Behind a painted steel door, this part holds a pushbutton's metal body in its hole and carries the electrical contact block. Distances are behind the door's outer face; x runs to the right, seen from in front of the door, and y up, from the button's axis.

- Door: 2 mm thick.
- Button body: 22 mm barrel with flats above and below, 17.6 mm apart, from 2.1 to 8 mm. The full round follows, to 11 mm.
- Pull the body back until its seal is squeezed by 0.4 mm. Before that, only 5.4 mm is free between paint and round shoulder.
- Stop the body turning, and earth it to the door through the paint.
- Contact block: seats at 28 mm, with 3.2 mm holes at x, y = (-9, -15.5) and (9, 15.5) mm.
- A second button stands 60 mm to the side, the same way up. Either must be fitted with the other in place.
- Make 4,000 a year, two per starter.

A fork does all of this from behind, because it can slide sideways onto the flats after the body is in the door. It has to conduct and hold small threads, so it is zinc, die-cast with its pillars in one piece.

- The fork is 5 mm thick, to pass the 5.4 mm space. Its slot is 18 mm wide at the back, for the 17.6 mm flats.
- Two M3 threads sit 13.6 mm above and below the axis. Pointed screws in them bite through the paint, which earths the body and stops it turning, and they push the fork back to squeeze the seal.
- As it moves back, a 22.3 mm recess, 1.1 mm deep, takes the barrel's round shoulder, so the fork can't slide off again.
- It is 34 mm wide and needs about 21 mm of sideways travel to clear the barrel: 55 mm of the 60 mm pitch.
- Two pillars reach to 28 mm for the contact block. They are cored from the front to keep the walls even, and have 2.6 mm holes for tapping screws.

CAD program (OpenSCAD, mm):

```openscad
// Button collar. A fork on the barrel's flats, whose pillars carry the contact block. Two pointed screws bite into the door,
// which earths the button and keeps it from turning, and jack the fork back until the barrel sits in its recess.
// z is 0 at the door's outer face and points at the operator, so distances behind the door's face are negative here.

$fn = 96;
eps = 0.01;

DRAFT = 1;
BARREL = 22;
BLOCK_SEAT = -28;
BLOCK_SCREWS = [[-9, -15.5], [9, 15.5]];
JACK_SCREWS = [[0, -13.6], [0, 13.6]];
// fork, and its flats on the barrel
COLLAR = [34, 40];
COLLAR_X = -3;
COLLAR_Z = [-4.1, -9.1];
WAIST = 17.6;
WAIST_Z = [-2.1, -8];
PILOT = 2.4;


// Round boss from z0 to z1, d wide at z0 and narrowing by the draft.
module boss(d, z0, z1, at = [[0, 0]], draft = DRAFT) {
    h = abs(z1 - z0);
    start = d / 2;
    end = start - h * tan(draft);
    for (p = at)
        translate([p[0], p[1], min(z0, z1)])
            cylinder(h = h, r1 = z1 > z0 ? start : end, r2 = z1 > z0 ? end : start);
}

// Rectangle with corners of radius r, from z0 to z1, narrowing by the draft.
module pad(w, h, z0, z1, r) {
    x = w / 2 - r;
    y = h / 2 - r;
    hull()
        boss(2 * r, z0, z1, [[-x, -y], [x, -y], [x, y], [-x, y]]);
}

module hole(d, z0, z1, at = [[0, 0]]) {
    boss(d, z0, z1, at, 0);
}


difference() {
    union() {
        translate([COLLAR_X, 0, 0])
            pad(COLLAR[0], COLLAR[1], COLLAR_Z[0], COLLAR_Z[1], 4);
        boss(8, COLLAR_Z[1] + eps, BLOCK_SEAT, BLOCK_SCREWS);
    }
    translate([BARREL / 2 - 0.4, 0, 0])
        pad(2 * BARREL, WAIST + 0.4, COLLAR_Z[1] - eps, COLLAR_Z[0] + eps, 6);
    hole(BARREL + 0.3, WAIST_Z[1], COLLAR_Z[1] - eps);
    boss(4.8, COLLAR_Z[0] + eps, BLOCK_SEAT + 8, BLOCK_SCREWS, 1.5);
    boss(PILOT + 0.2, BLOCK_SEAT - eps, BLOCK_SEAT + 8 + eps, BLOCK_SCREWS);
    hole(3, COLLAR_Z[0] + eps, COLLAR_Z[1] - eps, JACK_SCREWS);  // M3
}
```
